Please draw the push button for a prosthetic elbow's lock. One design serves both ends of the lock pin, so the year's need is 120.

Heights are from the fork's side face. The pin is 5.95 mm thick and ends in 8 mm of M4 thread. Its shoulder stands 17 mm up with the button out and 9 mm with it in. The button itself is the stop: it lands on the fork after 8 mm. On one side a spring, 8.2 mm outside, stands round the pin between fork and button. It is 17 mm long with the button out, and may not be pressed below 8 mm.

The elbow's rounded outer surface reaches 31.5 mm up and has a 20 mm hole for the finger. The button may not stand higher than that. It is pushed through a cloth sleeve with up to 20 N, and must land without marking the fork. Sweat and cold are normal.

The button is a stop, a spring seat and a finger pad. Acetal is kind to the fork, takes a thread and ignores sweat. It is turned from bar.

The length follows from the travel: 31.5 - 8 = 23.5 mm, so the end is level with the top of the elbow's surface when out and 8 mm deep when in. At 14 mm across, it leaves 3 mm all round in the finger hole. A 1 mm chamfer spares the sleeve.

A pocket, 9 mm wide and 9 deep, swallows the spring. When the rim lands on the fork, the spring still has 9 mm, so the button stops the travel and not the coils. The pocket's floor also seats on the pin's shoulder. Its wall is 2.5 mm thick.

Beyond the floor the M4 thread is 9.5 mm deep, more than the pin's 8 mm, so the shoulder seats before the thread ends. The drill goes 11 mm deep and leaves 3.5 mm under the finger.

CAD program (OpenSCAD, mm):

```openscad
// Lock button. Z = 0 is its rim, which lies on the fork's side face only with the button in; the finger's end is up.

$fn = 96;

M4_DRILL = 3.3;
FORK_H = 18;
LOCK_TRAVEL = 8;
LOCK_THREAD = 4;
LOCK_THREAD_LONG = 8;
BUTTON_D = 14;
BUTTON_BORE = 9;
BUTTON_CHAMFER = 1;
LOCK_SPRING_FITTED = 17;
BALL_R = 40.5;

BUTTON_LONG = BALL_R - FORK_H / 2 - LOCK_TRAVEL;
BUTTON_POCKET = LOCK_SPRING_FITTED - LOCK_TRAVEL;
BUTTON_TAP = LOCK_THREAD_LONG + 1.5;
BUTTON_DRILL = BUTTON_TAP + 1.5;

eps = 0.01;

// A hole from the rim up to that depth.
module bore(diameter, depth) {
    translate([0, 0, -eps])
        cylinder(d = diameter, h = depth + eps);
}

module button() {
    difference() {
        rotate_extrude()
            polygon([
                [0, 0],
                [BUTTON_D / 2, 0],
                [BUTTON_D / 2, BUTTON_LONG - BUTTON_CHAMFER],
                [BUTTON_D / 2 - BUTTON_CHAMFER, BUTTON_LONG],
                [0, BUTTON_LONG]
            ]);
        bore(BUTTON_BORE, BUTTON_POCKET);
        bore(LOCK_THREAD, BUTTON_POCKET + BUTTON_TAP);
        bore(M4_DRILL, BUTTON_POCKET + BUTTON_DRILL);
    }
}

button();
```
